Cell builders clamp auxiliary gear of up to 20 kg inside the stand of a palletizing robot. The piece wanted here is what their clamp grips: a jaw up to 20 mm thick and 20 mm long enters from either end and closes on the upper side. It is welded along the middle of a steel plate 150 x 250 mm, between two upright plates whose inner faces lie 101 mm from the centre. Yearly need: 300.

The jaw must get inside from the end, so a hollow section suits better than a solid bar, which would need a slot milled under it. Square tube of 38.1 mm with 3.175 mm walls leaves an opening of 31.75 mm, ample for a 20 mm jaw, and its flat underside welds straight to the plate.

At 150 mm long it stops 26 mm short of each upright, so the jaw can be brought in from either side. The ends stay open, so the tube needs no vent for welding. The load of 200 N is small for this section in S235. One saw cut at each end makes the piece, and it is painted with the stand.

The part in FreeCAD (millimetres):

```python
"""Shoe bar."""

import FreeCAD as App
import Part
from FreeCAD import Vector

SHOE_BAR, SHOE_BAR_WALL, SHOE_BAR_L = 38.1, 3.175, 150

w = SHOE_BAR
h = SHOE_BAR
length = SHOE_BAR_L
wall = SHOE_BAR_WALL
r = 2 * SHOE_BAR_WALL


def rounded_bar(w, h, r):
    """A bar along X, centred on the origin, with its long edges rounded."""
    bar = Part.makeBox(length, w, h, Vector(-length / 2, -w / 2, -h / 2))
    return bar.makeFillet(r, [e for e in bar.Edges if e.BoundBox.XLength > length / 2])


tube = rounded_bar(w, h, r).cut(rounded_bar(w - 2 * wall, h - 2 * wall, r - wall))

result = tube
Part.show(result)
```
